A roller table's bed rests on four round posts, and each needs a seat between the post's top and the bed's rail. From the post's axis and top: the post is 70 mm across with a 1.5 mm wall, the rail's flat underside lies 40 mm higher and covers the strip from 2.5 to 42.5 mm outward, and a flat upright steel plate that braces the rail is to be welded on in the plane 42.5 mm outward. The seat passes down 2,400 N, works among coolant and chips, and is needed 4,000 times a year.

A stub of stock tube does this job with two saw cuts: 80 x 40 mm S235, lying flat, so that its 40 mm height fills the gap exactly. It is welded and then powder coated with the leg.

The length is 85 mm, centred on the post. One end therefore lies in the bracing plate's plane, 42.5 mm out, and 7.5 mm of flat remains beyond the post at each end for the weld. Across the tube, the 5 mm corner radii begin right at the post's edge.

The tube's side walls stand outside the post's wall, so the load has to bend the lower face on its way down. That is why the wall is 2.5 mm: it has 2.8 times the bending strength of 1.5 mm, for little weight in so short a piece.

CAD program (FreeCAD, mm):

```python
"""Post head. Lies flat on a post and carries the gusset; the rail stands on it.

Drawn on edge, centred on the origin: in place, Y points up and the post's top is at Y = -20.
"""

import FreeCAD as App
import Part
from FreeCAD import Vector

TUBE_H = 80
TUBE_W = 40
POST_HEAD_L, POST_HEAD_WALL, POST_HEAD_R = 85, 2.5, 5  # a stub of tube on each post, behind the gusset
length = POST_HEAD_L
wall = POST_HEAD_WALL
r = POST_HEAD_R


def rounded_bar(width, height, radius):
    bar = Part.makeBox(length, width, height, Vector(-length / 2, -width / 2, -height / 2))
    along_x = [e for e in bar.Edges if abs(e.tangentAt(e.FirstParameter).x) > 0.99]
    return bar.makeFillet(radius, along_x)


tube = rounded_bar(TUBE_W, TUBE_H, r)
bore = rounded_bar(TUBE_W - 2 * wall, TUBE_H - 2 * wall, r - wall)

result = tube.cut(bore)
Part.show(result)
```
